Design the moving handle of hand pliers for sealant tubes. It swings 15° and drives a pressing plate, which shuts flat against an opposing plate on the fixed half. Measure from the hinge axis, with the grip running straight back.

- The pressing plate stands square to the grip, its back face 1.7 mm ahead of the axis. It is 2 mm thick and welded on. Two 6.2 × 2 mm slots in it are centred 39 mm down and 10.1 mm either side of centre.
- A fixed bridge, 3 mm thick and centred on the axis, reaches 22.9 mm from it at 11 mm off centre. It slopes back and down at 61° to the grip when open and 46° when shut.
- The plate only hooks over the bridge's front edge, which lies on the axis. This handle must keep it from lifting off and must stop the opening.
- The fixed handle is a trough 25 mm wide inside, its floor 38.5 mm down and starting 36.5 mm back.
- A spring hook of 1.5 mm wire needs an anchor on the centreline, about 3 mm back and 29 mm down; it pulls back with up to 51 N.
- Palm load 100 N at 89 mm back, 150 N at worst.
- Quantity: 50,000 yearly.

One pressing in 1.5 mm S355 does the work of handle, bracket, stop and spring anchor, which suits a progressive die at this volume.

The grip is a channel 22 mm wide, so it enters the 25 mm trough with 1.5 mm a side. Its web stops 26.5 mm behind the axis, and only the two walls pass under the bridge. They widen into gussets that meet the plate from 9 to 47.5 mm down, a long joint for the palm's moment, broken in one gusset by a 9 mm gap at the spring's tongue. A 6 mm tenon on each fits its slot for welding. It is 1.8 mm high, so it stays 0.2 mm below the pressing face.

Ahead of the bridge the walls rise as ribs, whose backs land on it as the opening stop. Below the bridge's end, keeper edges follow its swing within about half a millimetre, so the hooks can't lift. The keepers end where the handles are shut; there the opposing plate, flat against the pressing plate, stops the hooks from slipping off forwards.

A tongue bent in from one gusset holds the spring. Its 3 mm neck sits behind a 5 mm head, which keeps the wire on.

The model, in FreeCAD:

```python
"""Rear handle."""

import math

import FreeCAD as App
import Part
from FreeCAD import Vector

YOKE_ANGLE = 135
PLATE_ANGLE = 106
REAR_ANGLE = PLATE_ANGLE - 90  # the rear handle stands square on the flat plate
COATS = 0.14  # powder on two faces that meet
YOKE_T = 3
ROD_X, ROD_Z = 8.5, 21
PIVOT_R = YOKE_T / 2
NOTCH_END = 22
PLATE_T = 2
HOOK_R = PIVOT_R + 0.2
PLATE_FACE = HOOK_R + PLATE_T
TENON_AT = 39
TENON_L = 6
TENON_H = PLATE_T - 0.2
HANDLE_T = 1.5
REAR_R = 6.5
REAR_W, REAR_WEB, REAR_TAIL = 22, -14, -124.5
GUSSET_TOP, GUSSET_FOOT = -29.5, -47.5
SCOOP_X, SCOOP_Z = -26.5, -22.5  # the web ends here, and the walls dip under the bridge
KEEPER = NOTCH_END + 1.4  # their edges follow the bridge at this radius, so the hooks can't lift off
RIB_TOP, STOP_FROM = -9, 16  # ahead of it they rise as ribs, whose backs meet the bridge as the opening stop
POST_X, POST_Z, POST_W, POST_NECK, POST_HEAD = -6, -29, 6, 3, 5  # a post with a neck takes the hook at the spring's front end
POST_R, POST_ROOT = 1.5, 1
RELIEF_W = POST_W + 2 * HANDLE_T  # the gap that frees the post from the wall it is bent out of
TRAY_FACE = -5.5

X, Y, Z = Vector(1, 0, 0), Vector(0, 1, 0), Vector(0, 0, 1)


def turned(x, z, angle):
    """Where the point (x, z) of a piece lies when the piece is turned about Y."""
    c, s = math.cos(math.radians(angle)), math.sin(math.radians(angle))
    return x * c + z * s, z * c - x * s


def on_bridge(x, closed=0):
    """A point on the coated face of the bridge, as the rear handle has it when it is closed by that angle."""
    return turned(x, YOKE_T / 2 + COATS, YOKE_ANGLE - REAR_ANGLE + closed)


ROD_SHUT = math.asin((PLATE_FACE - TRAY_FACE) / math.hypot(ROD_X, ROD_Z))
STROKE = math.degrees(math.atan2(ROD_Z, ROD_X) - ROD_SHUT) - (YOKE_ANGLE - PLATE_ANGLE)
TENON = [(HOOK_R + x, -TENON_AT + side * TENON_L / 2, r) for x, side, r in ((0, -1, 0.2), (TENON_H, -1, 0.5), (TENON_H, 1, 0.5), (0, 1, 0.2))]
REAR_WALL = [
    (REAR_TAIL, -28, 4),
    (-67, -28, 60),
    (-57, GUSSET_TOP, 20),
    (-37.5, GUSSET_TOP, 10),  # from here on the gusset, mostly
    (-19, GUSSET_FOOT, 10),
    (HOOK_R, GUSSET_FOOT, 1),
    *TENON,
]
RIB = [
    (HOOK_R, RIB_TOP, 0.5),
    (-2.5, RIB_TOP, 1.5),
    (*on_bridge(STOP_FROM), 5),
    (*on_bridge(KEEPER + 1), 1),
    (*on_bridge(KEEPER, STROKE / 2), 3),
    (*on_bridge(KEEPER, STROKE), 1.5),  # the keeper ends where the handles are shut
    (SCOOP_X + 4, SCOOP_Z, 2),
    (SCOOP_X, SCOOP_Z, 2),
]
NECK_AT = REAR_W / 2 - HANDLE_T - POST_R
POST_TIP = [(NECK_AT + x, width / 2, 1) for x, width in ((-5, POST_W), (-1, POST_NECK), (1, POST_NECK), (2, POST_HEAD), (4, POST_HEAD))]


def both_sides(half):
    """An outline that is symmetric about X, from its half."""
    return half + [(x, -y, r) for x, y, r in reversed(half)]


def outline(corners, origin, x_dir, y_dir):
    """A face from corners, each rounded by its own radius."""
    points = [origin + x_dir * x + y_dir * y for x, y, _ in corners]
    bends = []
    for i, point in enumerate(points):
        radius = corners[i][2]
        if not radius:
            bends.append([point])
            continue
        back = (points[i - 1] - point).normalize()
        ahead = (points[(i + 1) % len(points)] - point).normalize()
        half = back.getAngle(ahead) / 2
        reach = radius / math.tan(half)
        middle = point + (back + ahead).normalize() * (radius / math.sin(half) - radius)
        bends.append([point + back * reach, middle, point + ahead * reach])
    edges = []
    for i, bend in enumerate(bends):
        edges.append(Part.LineSegment(bends[i - 1][-1], bend[0]).toShape())
        if len(bend) == 3:
            edges.append(Part.Arc(*bend).toShape())
    return Part.Face(Part.Wire(edges))


def channel(left, right, web, top, t, radius):
    """The section of a U bent from sheet t, with that inside radius; web and top are heights."""
    inner = web + math.copysign(t, top - web)
    return [(left, top, 0), (left, web, radius + t), (right, web, radius + t), (right, top, 0),
            (right - t, top, 0), (right - t, inner, radius), (left + t, inner, radius), (left + t, top, 0)]


def spring_post():
    """A tongue that runs out along X from the origin and bends up square."""
    bend = HANDLE_T + POST_R
    root = Part.makeBox(POST_ROOT, POST_W, HANDLE_T, Vector(0, -POST_W / 2, 0))
    section = Part.Face(Part.makePolygon([
        Vector(POST_ROOT, -POST_W / 2, 0),
        Vector(POST_ROOT, POST_W / 2, 0),
        Vector(POST_ROOT, POST_W / 2, HANDLE_T),
        Vector(POST_ROOT, -POST_W / 2, HANDLE_T),
        Vector(POST_ROOT, -POST_W / 2, 0),
    ]))
    elbow = section.revolve(Vector(POST_ROOT, 0, bend), Vector(0, -1, 0), 90)
    tip = outline(
        both_sides([(0, POST_W / 2, 0), *POST_TIP]), Vector(POST_ROOT + bend, 0, bend), Z, Y
    ).extrude(Vector(-HANDLE_T, 0, 0))
    return root.multiFuse([elbow, tip])


handle = outline(
    channel(-REAR_W / 2, REAR_W / 2, REAR_WEB, GUSSET_FOOT, HANDLE_T, REAR_R), Vector(SCOOP_X, 0, 0), Y, Z
).extrude(Vector(REAR_TAIL - SCOOP_X, 0, 0))
# Ahead of the web the two walls run on flat
walls = [
    Part.makeBox(PLATE_FACE - SCOOP_X, HANDLE_T, -GUSSET_FOOT, Vector(SCOOP_X, y, GUSSET_FOOT))
    for y in (-REAR_W / 2, REAR_W / 2 - HANDLE_T)
]
profile = outline(
    [(SCOOP_X, 0, 0), (REAR_TAIL, 0, 0), *REAR_WALL, *RIB], Vector(0, -REAR_W, 0), X, Z
).extrude(Vector(0, 2 * REAR_W, 0))
relief = Part.makeBox(
    REAR_W, HANDLE_T, RELIEF_W, Vector(POST_X, REAR_W / 2 - HANDLE_T, POST_Z - RELIEF_W / 2)
)
post = spring_post().rotated(Vector(0, 0, 0), X, 90).translated(Vector(POST_X, REAR_W / 2, POST_Z))

result = handle.multiFuse(walls).common(profile).cut(relief).fuse(post).removeSplitter()
Part.show(result)
```
